Connect a camera arm's tube to its shoulder shaft. The two cross at right angles.

From the shaft's axis: the shaft is 10 mm across, with a 4 mm cross hole level with the tube's centre line. The tube is 25 mm outside and 23 mm inside, drawn stock that strays by 0.1 mm. It starts 16 mm out and has 3.4 mm holes, top and bottom, 16 mm from its end. The joint turns in a slot of the shoulder frame that leaves 13 mm on one side of the tube's centre line and 14 mm on the other, with a floor 20 mm below the axis. The arm swings through 180°.

The drive can put 18 N m into the joint. The arm is used outdoors, and the tube should come off for repair. One per robot, 12 a year.

Since the tube is round and 25 mm across, the hub can be a turned bar of the same diameter, which fits the frame's slot with 0.5 mm to spare on the tight side. It reaches 11 mm past the shaft's axis, well clear of the floor.

A 4 mm pin through hub and shaft carries the torque. At 18 N m each shear plane takes 18 / 0.010 = 1.8 kN. In the hub the pin bears on 7 mm at each side, at about 64 MPa, which 6061-T6 takes easily.

Toward the tube, a spigot 22.8 mm across and 24 mm long goes inside. The 0.2 mm of play allows for the drawn bore. The spigot carries the bending, so two M3 screws, 32 mm from the axis, only have to keep the tube from sliding off or turning, and undoing them frees it.

The cross holes are drilled and reamed in a jig after turning.

CAD program (CadQuery, mm):

```python
"""Upper hub."""

import cadquery as cq

TUBE_PLAY = 0.2
JOINT_SHAFT = 10
UPPER_TUBE = (25, 1)
HUB_END, HUB_NECK, HUB_SPIGOT, HUB_SCREW = 11, 16, 24, 32

d, wall = UPPER_TUBE
spigot = (d - TUBE_PLAY) / 2 - wall

hub = (
    cq.Workplane("XY", origin=(0, 0, -HUB_END))
    .circle(d / 2)
    .extrude(HUB_END + HUB_NECK)
    .faces("<Z")
    .edges()
    .chamfer(2)
)
hub = hub.union(
    cq.Workplane("XY")
    .circle(spigot)
    .extrude(HUB_NECK + HUB_SPIGOT)
    .faces(">Z")
    .edges()
    .chamfer(0.8)
)

joint_hole = cq.Workplane("XZ").circle((JOINT_SHAFT + 0.02) / 2).extrude(d, both=True)
pin_hole = cq.Workplane("YZ").circle(4 / 2).extrude(d, both=True)
screw_hole = cq.Workplane("YZ", origin=(0, 0, HUB_SCREW)).circle(3 / 2).extrude(d, both=True)

result = hub.cut(joint_hole).cut(pin_hole).cut(screw_hole)
```
